Drips and wiping with ethanol must not get into the three-position rocker switch on a mixer's front, yet users need to see and work it. The switch snaps into a 19.4 x 13 mm window from outside; its bezel is 21 x 15 mm and 2 mm high, with 0.8 mm corners, and sits 0.5 mm off the panel with the seal in place. Measured from the bezel's underside, the rocker's raised end reaches 5.6 mm when tipped 12 degrees; the rocker is 10 mm wide and stays within 8.2 mm of the centre lengthwise. The switch alone needs about 5 N and the total should stay light. The part is held by the switch itself. 10,000 a year, one per mixer.

Clear silicone does all three jobs: it shows the rocker, folds easily and stands alcohol. It is compression moulded in one piece and its undercut strips off the core.

A lip 0.6 mm thick runs under the bezel. In the 0.5 mm gap it is squeezed by a sixth, which makes the seal and holds the cover without glue. Its opening matches the 19.4 x 13 window, so the bezel overlaps it by 0.8 to 1 mm all round.

Round the bezel the wall is about 1.75 mm at its foot, stiff enough to stay hooked on. Above it the hood thins to about 0.8 mm at the sides and on top, so that it folds under a finger. I expect it to add about 1 N, to be measured. The hood's inside is 6.2 mm high, 0.6 above the raised end of the rocker, so the cover doesn't push the switch out of position.

The part in CadQuery (millimetres):

```python
"""Switch cover. Its lip is squeezed by a sixth between the switch's bezel and the shell."""

import cadquery as cq

WINDOW = (19.4, 13)
BEZEL = (21, 15, 2)
COVER_LIP = 0.6


def rounded_rect(w, h, r):
    return cq.Sketch().rect(w, h).vertices().fillet(r)


def cover_room():
    w, h, t = BEZEL
    room = cq.Workplane("XY").placeSketch(rounded_rect(w, h, 0.8)).extrude(t)
    upper = (
        cq.Workplane("XY", origin=(0, 0, t))
        .placeSketch(rounded_rect(w - 2, h - 2, 1))
        .extrude(4.2, taper=5)
    )
    window = (
        cq.Workplane("XY", origin=(0, 0, -COVER_LIP))
        .placeSketch(rounded_rect(*WINDOW, 0.5))
        .extrude(COVER_LIP)
    )
    return room.union(upper).union(window)


w, h, t = BEZEL
cover = (
    cq.Workplane("XY", origin=(0, 0, -COVER_LIP))
    .placeSketch(rounded_rect(w + 3.5, h + 3.5, 2))
    .extrude(COVER_LIP + t + 1, taper=3)
    .faces(">Z")
    .edges()
    .fillet(0.8)
)
top = (
    cq.Workplane("XY", origin=(0, 0, t + 1))
    .placeSketch(rounded_rect(w - 0.5, h - 0.5, 1.8))
    .extrude(4, taper=5)
)
cover = cover.union(top).faces(">Z").edges().fillet(0.8)

result = cover.cut(cover_room())
```
